Everything below the pan axis of a camera gimbal hangs on this upright member, about 72 N in a hard landing, with 10 N m of fore-and-aft bending at the top. From its top end, 6 mm wide clamps for 25 mm tube are centred at 3.5, 13, 48.5, 95.5, 116.5 and 194.5 mm. The upper two carry it, and it must not drop out if they slacken. A 5.5 mm cable runs down the inside and leaves through a push-in cap for a 23 mm bore. The yearly run is 40.

Friction in the two upper clamps would hold the weight, but only while their screws stay tight. So a 3 mm hole goes through both walls 8.25 mm from the top, for a cross pin. The clamps leave a 3.5 mm space there; the pin fits with 0.25 mm either side, and its ends come to rest on the lower clamp if the tube slips.

A pin bearing on hole edges suits aluminium better than layered carbon, so this is 6061 tube, 25 x 1 mm. Bending gives 10 N m / 435 mm³ = 23 MPa. The hole runs left to right, where fore-and-aft bending stresses the wall least.

The tube is sawn to 199.5 mm, 2 mm past the last clamp, drilled in a jig and anodised.

CAD program (FreeCAD, mm):

```python
"""Down tube. Its top end is z = 0 and Z points down; Y runs left to right."""

import FreeCAD as App
import Part
from FreeCAD import Vector

PLATE = 2
TUBE_D, TUBE_WALL = 25, 1
TUBE_BORE = TUBE_D - 2 * TUBE_WALL
ARM_CLAMP_H = 16.5
CLAMP_H = 15
HUB_TOP = ARM_CLAMP_H + PLATE
HANGER_L = 28
DAMPER_H = 12
LOWER_PLATE_Z = -HUB_TOP - HANGER_L - PLATE
UPPER_PLATE_Z = LOWER_PLATE_Z + PLATE + DAMPER_H
PAN_SPACER_H = 18
GM_L = 25
PAN_Z = UPPER_PLATE_Z - PAN_SPACER_H - GM_L
OFFSET_Z = PAN_Z - PLATE - CLAMP_H
TEE_BRANCH = (16.5, 26)
TEE_BUTT = 13
KEEPER_PIN, KEEPER_AT = (3, 28), sum(TEE_BRANCH) / 2 - TEE_BUTT  # across the down tube, between its two upper clamps
ROLL_Z = -269
ROLL_CLAMPS = (-33, 45)
SPINE_MARGIN = 5


def tube(outside, bore, length):
    return Part.makeCylinder(outside / 2, length).cut(Part.makeCylinder(bore / 2, length))


def cross_hole(at, along, d, length=2 * TUBE_D):
    return Part.makeCylinder(d / 2, length, at - along * (length / 2), along)


down_tube = tube(TUBE_D, TUBE_BORE, OFFSET_Z - TEE_BUTT - ROLL_Z - ROLL_CLAMPS[0] + SPINE_MARGIN)
down_tube = down_tube.cut(cross_hole(Vector(0, 0, KEEPER_AT), Vector(0, 1, 0), KEEPER_PIN[0]))

result = down_tube
Part.show(result)
```
